- Moves eight pistons together in a pipette, 22.3 mm up and down.
- Datum: lower stop face, on the pushrod's axis.
- Pistons: 3 mm rods with 4.8 x 1.3 mm heads, tops level at 7 mm but for a pip in the middle, which stands 0.3 mm higher and bends the clip. They stand at x ±4.5, ±13.5, ±22.5, ±31.5, alternately at y +3.75 and -3.75, starting with + at x 31.5. Each drags up to 0.5 N.
- Four 21 mm leaf clips press the heads down, each between two heads of a row: (22.5, 3.75), (13.5, -3.75), (-13.5, 3.75), (-22.5, -3.75). Each has one 2.5 mm hole.
- Guides: 3 mm shafts at x ±18. The one at -18 runs in a 4.5 mm knurled bush with a 6 x 0.8 mm flange at the bottom.
- Pushrod: 4.6 mm with flats 3.8 mm apart, end at 5 mm, 1.75 mm pilot hole.
- Space: 71 x 14.4 mm.
- Motor stall: 40 N. Autoclaved at 121 °C.
- 3,000 a year.

All eight volumes depend on this bar staying flat and square, also after steam. PEI keeps its stiffness well above 121 °C and moulds closely.

A 2.8 mm plate, 70 x 13.6 mm, carries a rib and bosses underneath, which stiffen it without thick sections. Each piston slides in sideways through a 3.2 mm slot, and its head drops into a 1.3 mm deep seat. The clips are screwed into pilot holes, and small nibs beside their arms keep them from turning.

The bush is pressed into a 4.42 mm hole. The other shaft gets a slot, 3.25 mm wide and longer along the bar, so it stops rotation without fighting the bush over the shafts' spacing. The boss there reaches down to the stop face, so the bar lands on both sides.

The pushrod's flats fit a 2 mm deep socket. A screw from below clamps 2.7 mm of plastic; its head lies mostly in a well and stays above the stop face.

The part in build123d (millimetres):

```python
"""Pushbar. A close bush on one shaft keeps it square; a slot on the other only stops it turning"""

from math import radians, tan
from build123d import *

DRAFT = 1
LEAST_DRAFT = 0.6
PLAY = 0.1
PILOT = 1.75
CLEAR = 2.5
WELL = 4.7
BOSS = 4.8
PITCH, STAGGER = 9, 3.75
CHANNELS = [((k - 3.5) * PITCH, STAGGER * (-1) ** k) for k in range(8)]
PISTON_ROD = 3
PISTON_HEAD = 4.8
HEAD_THICK = 1.3
BAR_HALF, BAR_WIDE, BAR_HIGH, BAR_PLATE = 35, 13.6, 7, 2.8
BUSH = 4.5
BUSH_SEAT = 0.8
GUIDE = 3
GUIDE_X = 18
CLIPS = [(CHANNELS[k][0] + PITCH, CHANNELS[k][1]) for k in (0, 1, 4, 5)]
CLIP_ARM = 2.6
ROD = 4.6
ROD_FLATS = 3.8
ROD_SOCKET = 2
ROD_SEAT = 2.3
CUT, KEEP, UP = Mode.SUBTRACT, Mode.INTERSECT, (Align.CENTER, Align.CENTER, Align.MIN)


def pad(x0, x1, y0, y1, z0, z1, mode=Mode.ADD, draft=DRAFT):
    """Feature: a rectangular pad or pocket that narrows from z0 to z1."""
    root = Plane(((x0 + x1) / 2, (y0 + y1) / 2, z0), x_dir=(1, 0, 0), z_dir=(0, 0, z1 - z0))
    extrude(Face.make_rect(abs(x1 - x0), abs(y1 - y0), root), abs(z1 - z0), taper=draft, mode=mode)


def posts(places, d, z0, z1, mode=Mode.ADD, draft=DRAFT):
    """Feature: round bosses or holes that narrow from z0 to z1."""
    high = abs(z1 - z0)
    with Locations(*[Location((x, y, z0), (0 if z1 > z0 else 180, 0, 0)) for x, y in places]):
        if draft:
            Cone(d / 2, d / 2 - high * tan(radians(draft)), high, align=UP, mode=mode)
        else:
            Cylinder(d / 2, high, align=UP, mode=mode)


def holes(places, d, z0, z1):
    posts(places, d, z0, z1, CUT, 0)


under = BAR_HIGH - BAR_PLATE
bush, slot, heads, clips = (-GUIDE_X, 0), (GUIDE_X, 0), [(-x, z) for x, z in CHANNELS], [(-x, z) for x, z in CLIPS]
with BuildPart() as bar:
    pad(-BAR_HALF, BAR_HALF, -BAR_WIDE / 2, BAR_WIDE / 2, BAR_HIGH, under)
    pad(1 - BAR_HALF, BAR_HALF - 1, -0.9, 0.9, under, BUSH_SEAT)
    posts([bush, (0, 0)], 7.6, under, BUSH_SEAT)
    posts([slot], 7.6, under, 0)  # lands on the lower stop with the bush
    posts(clips, BOSS + 0.6, under, BUSH_SEAT)
    posts([(x + u, z + z / STAGGER * (CLIP_ARM / 2 + 0.8)) for x, z in clips for u in (-5, 5)], 1.4, BAR_HIGH, BAR_HIGH + 0.8)  # nibs keep the clips from turning
    holes([bush], BUSH - 0.08, 0, BAR_HIGH)
    with BuildSketch():
        with Locations(slot):
            SlotCenterToCenter(0.6, GUIDE + 0.25)
    extrude(amount=BAR_HIGH, mode=CUT)
    holes([(0, 0)], WELL, 0, ROD_SEAT)
    holes([(0, 0)], CLEAR, 0, BAR_HIGH)
    with BuildSketch(Plane.XY.offset(BAR_HIGH)):  # the pushrod's socket holds it by its flats
        Circle((ROD + PLAY) / 2)
        Rectangle(2 * ROD, ROD_FLATS + PLAY, mode=KEEP)
    extrude(amount=-ROD_SOCKET, mode=CUT)
    posts(clips, PILOT + 0.1, 0, BAR_HIGH, CUT, LEAST_DRAFT)
    holes(heads, PISTON_HEAD + 0.2, BAR_HIGH - HEAD_THICK, BAR_HIGH)
    with BuildSketch(Plane.XY.offset(under)):  # each piston hangs in a slot that is open to its side
        with Locations(*[(x, 2 * z) for x, z in heads]):
            SlotCenterToCenter(2 * STAGGER, PISTON_ROD + 0.2, rotation=90)
    extrude(amount=BAR_PLATE, mode=CUT)

result = bar.part
```
